White upper half of a patrol robot's body; 100 a year. It sheds rain and carries only light fittings, such as a roof cap, a hatch and an antenna. Datum: ground, under the robot's middle; x to the tail.

- Up to 950 high it stays at least 2 mm outside this rounded oblong: 824 × 590 mm at 400 high, 722 × 540 at 650 and 632 × 418 at 850, narrowing toward 584 × 302 at 960.
- It ends on a plane 608 high in the middle, rising 14.5° to the tail, where it covers the lower shell's rim and seal.
- The roof rests on a metal plate at 958 high, with M5 threads at (-70, ±60) and (160, ±60).
- A mast, 100 mm square with 8 mm corners, stands at x -169. The shell is lowered over it and must not touch it.
- An antenna lead passes at x 45.
- A tail hatch, centred 810 high, seals on a gasket with a 196 × 126 mm opening. Its M4 screws are at (±113, ±42) and (±55, ±78) from that centre.
- Sun, -20 to +40 °C.

White ASA, vacuum formed from 7 mm sheet, gives a seamless roof and walls that stand sun, without the cost of a mould for injection. Forming stretches the 0.41 m² of sheet inside the rim to about 0.9 m², which leaves 3 mm on average, as modelled; the roof stays thicker, and the walls thin toward the rim. From 650 to 850 high the walls close in by 45 mm or more a side, at least 12° on average, and lower down they still lean by about 5°, so the shell lifts off its tool. Where they meet the roof I round the edge to 10 mm.

The inside lies 2 mm off the given outline, and the rim is trimmed straight along the sloping plane.

The mast's hole is 102 mm square, 1 mm clear on each side. The roof's own screws go through four 5.5 mm holes into the plate below, so the flat roof is backed by metal where it is clamped.

The hatch opening is cut 190 × 108 mm with 20 mm corners. The cut slants about 25° to the tail wall, so the opening measures 119 mm up the wall, inside the gasket's line all round. Eight 6 mm holes beside it take closed rivet nuts, since 3 mm of plastic will not hold an M4 thread.

The model, in build123d:

```python
"""Upper shell."""

import functools
import math
from build123d import *

CLEAR = {3: 3.4, 4: 4.5, 5: 5.5, 6: 6.6, 8: 9, 10: 11}
BODY_ROWS = [(100, 438, 305), (400, 412, 295), (650, 361, 270), (850, 316, 209), (960, 292, 151)]
BODY_FULLNESS = 4.3
WALL = 3
SEAM_GAP = 2
SEAM_Z = 608
SEAM_ANGLE = 14.5
ROOF_Z, ROOF_EDGE, UPPER_SPAN = 961, 10, (470, 951)
CAP_BOSSES = [(x, y) for x in (-70, 160) for y in (-60, 60)]
ANTENNA_X, ANTENNA_HOLE = 45, 14
HATCH_Z = 810
HATCH_OPENING = (190, 108, 20)
HATCH_GAP = 3
END_LEAN = 12  # of the nose and the tail above the seam
HATCH_SCREWS, RIVET_NUT_D = [(u * y, HATCH_Z + v * z) for y, z in ((113, 42), (55, 78)) for u in (1, -1) for v in (1, -1)], 6
MAST_X = -169
MAST_W = 100
MAST_CORNER = 8
MAST_Z = ROOF_Z - WALL
TOP = (Align.CENTER, Align.CENTER, Align.MAX)


def tan(angle):
    return math.tan(math.radians(angle))


def grown(size, by):
    """The sizes of a rounded rectangle, larger all round."""
    return size[0] + 2 * by, size[1] + 2 * by, size[2] + by


def polar(radius, count, start=0):
    return [(radius * math.cos(a), radius * math.sin(a)) for a in (math.radians(start + 360 * k / count) for k in range(count))]


def facing(point, normal):
    """A place whose z points out of a face."""
    return Plane(origin=point, z_dir=normal).location


def drilled(d, depth):
    Cylinder(d / 2, depth, align=TOP, mode=Mode.SUBTRACT)


def oval_curve(a, b, power, grow=0.0, lean=(0.0, 0.0), flare=0.0, reach=None):
    """A full oval of half axes a and b, grown square to a wall that leans in, then flared in its own plane; with reach, only so many steps to each side of +x."""
    points, ways = [], polar(1, 48)
    for c, s in ways[-reach:] + ways[:reach + 1] if reach else ways:
        r = (abs(c) ** power + abs(s) ** power) ** (-1 / power)
        u, v = r * c, r * s
        nx, ny = math.copysign(abs(u) ** (power - 1), u) / a, math.copysign(abs(v) ** (power - 1), v) / b
        flat, nz = math.hypot(nx, ny), abs(u) ** power * lean[0] / a + abs(v) ** power * lean[1] / b
        step = grow * math.hypot(flat, nz) / flat**2 + flare / flat
        points.append(Vector(a * u + step * nx, b * v + step * ny))
    return Edge.make_spline(points, periodic=not reach, parameters=list(range(len(points) + (not reach))))


def oval(*sizes):
    return Face(Wire([oval_curve(*sizes)]))


def body_row(z):
    """Half length and half width at any height, on a smooth curve through the rows."""
    weights = [math.prod((z - other[0]) / (row[0] - other[0]) for other in BODY_ROWS if other is not row) for row in BODY_ROWS]
    return [sum(w * row[i] for w, row in zip(weights, BODY_ROWS)) for i in (1, 2)]


def body_lean(z):
    return [below - above for below, above in zip(body_row(z - 0.5), body_row(z + 0.5))]


def girth(z, grow=0.0, flare=0.0):
    return oval(*body_row(z), BODY_FULLNESS, grow, body_lean(z), flare)


def on_tail(y, z, grow):
    """A place on the back of the body, with z out of the wall."""
    def spot(y, z):
        a, b = body_row(z)
        return Vector(a * (1 - abs(y / b) ** BODY_FULLNESS) ** (1 / BODY_FULLNESS), y, z)
    normal = (spot(y + 1, z) - spot(y - 1, z)).cross(spot(y, z + 1) - spot(y, z - 1)).normalized()
    return facing(spot(y, z) + normal * grow, normal)


@functools.cache
def hull(grow, low=100, high=760):
    """The solid body between two heights, grown all round."""
    with BuildPart() as body:
        for k in range(7):
            z = low + (high - low) * k / 6
            with BuildSketch(Plane.XY.offset(z)):
                add(girth(z, grow))
        loft()
    return body.part


def seam(rise=0.0):
    return Plane((0, 0, SEAM_Z + rise), x_dir=(1, 0, tan(SEAM_ANGLE)), z_dir=(-tan(SEAM_ANGLE), 0, 1))


@functools.cache
def tower(inset):
    """The white part of the body, rolling over into the roof; it laps over the lower shell."""
    grow, radius, centre = SEAM_GAP + WALL - inset, ROOF_EDGE - inset, ROOF_Z - ROOF_EDGE
    with BuildPart() as body:
        with BuildSketch(Plane.XY.offset(centre)):
            add(girth(centre, grow))
        for rise in (0.45, 0.75, 0.92, 1):
            with BuildSketch(Plane.XY.offset(centre + radius * rise)):
                add(girth(centre, grow - radius, radius * math.sqrt(1.02 - rise**2)))
        loft()
        add(hull(grow, *UPPER_SPAN))
    return body.part


def hatch_window(size, lean=END_LEAN):
    with BuildSketch(Pos(body_row(HATCH_Z)[0] + SEAM_GAP + WALL, 0, HATCH_Z) * Rot(0, -lean, 0) * Plane.YZ.location) as window:
        RectangleRounded(*size)
    return window.sketch


HATCH_IN = SEAM_GAP + WALL + HATCH_GAP


def roof_openings():
    """Room for the mast and the antenna's lead."""
    with BuildSketch(Plane.XY.offset(MAST_Z - 1)) as openings:
        with Locations((MAST_X, 0)):
            RectangleRounded(*grown(MAST_SECTION, 1))
        with Locations((ANTENNA_X, 0)):
            Circle(ANTENNA_HOLE / 2)
    return openings.sketch


MAST_SECTION = (MAST_W, MAST_W, MAST_CORNER)

with BuildPart() as shell:
    add(tower(0))
    add(tower(WALL), mode=Mode.SUBTRACT)
    split(bisect_by=seam(), keep=Keep.TOP)
    extrude(roof_openings(), amount=10, mode=Mode.SUBTRACT)
    extrude(hatch_window(HATCH_OPENING, -END_LEAN), amount=70, both=True, mode=Mode.SUBTRACT)  # routed with the shell lying on its nose
    with Locations(*[(x, y, ROOF_Z) for x, y in CAP_BOSSES]):
        drilled(CLEAR[5], 5)
    with Locations(*[on_tail(y, z, HATCH_IN) for y, z in HATCH_SCREWS]):
        drilled(RIVET_NUT_D, 8)

result = shell.part
```
